- Holds a small gearmotor between two parallel circuit boards, one piece on each flat side.
- The boards are 21 mm apart and the motor case is 20 mm thick, centred between them.
- Datum: the output shaft's axis at the case's outer face. The flat side begins level with the shaft and runs 25 mm back, to a rear corner of 1.5 mm radius; ahead of the shaft the case curves away.
- The gear housing is 14 mm deep from the outer face. Two locating pins stand against its back.
- The board ends 14.5 mm behind the shaft.
- A hand on the output can put 0.19 N m about the shaft into the case. Shared by the two sides, 20 mm apart, that is 9.5 N of shear on each.
- It must be possible to cut the joint for repair.
- Indoor use and dry paving; 40 a year.

The gap left on each side is (21 - 20) / 2 = 0.5 mm, so the piece is 0.5 mm adhesive foam. It takes up small errors in the case and a blade can part it, which a rigid glue line would make hard.

It measures 14 mm along the case and 10 mm along the shaft. The 14 mm starts where the flat starts and stops 0.5 mm inside the board's edge. The 10 mm leaves 0.5 mm to the pins at the housing's back.

The area is about 139 mm², so this shear comes to 9.5 / 139 = 0.07 MPa. How the adhesive holds that over time is to be tested. The outline is cut from sheet, with 1 mm corner radii so that no sharp corner starts to peel.

CAD program (FreeCAD, mm):

```python
"""Motor tape, drawn about its own centre with one face at z = 0; x runs along the shaft, y along the case.

In place, the centre lies 7 mm behind the shaft's axis and 8.5 mm in from the case's outer face.
"""

import FreeCAD as App
import Part
from FreeCAD import Vector

TAPE_T = 0.5
TAPE_SIZE = (10, 14)
PAD_CORNER = 1
size = TAPE_SIZE
thickness = TAPE_T

pad = Part.makeBox(size[0], size[1], thickness, Vector(-size[0] / 2, -size[1] / 2, 0))
corners = [e for e in pad.Edges if abs(e.CenterOfMass.z - thickness / 2) < 1e-6]
pad = pad.makeFillet(PAD_CORNER, corners)

result = pad
Part.show(result)
```
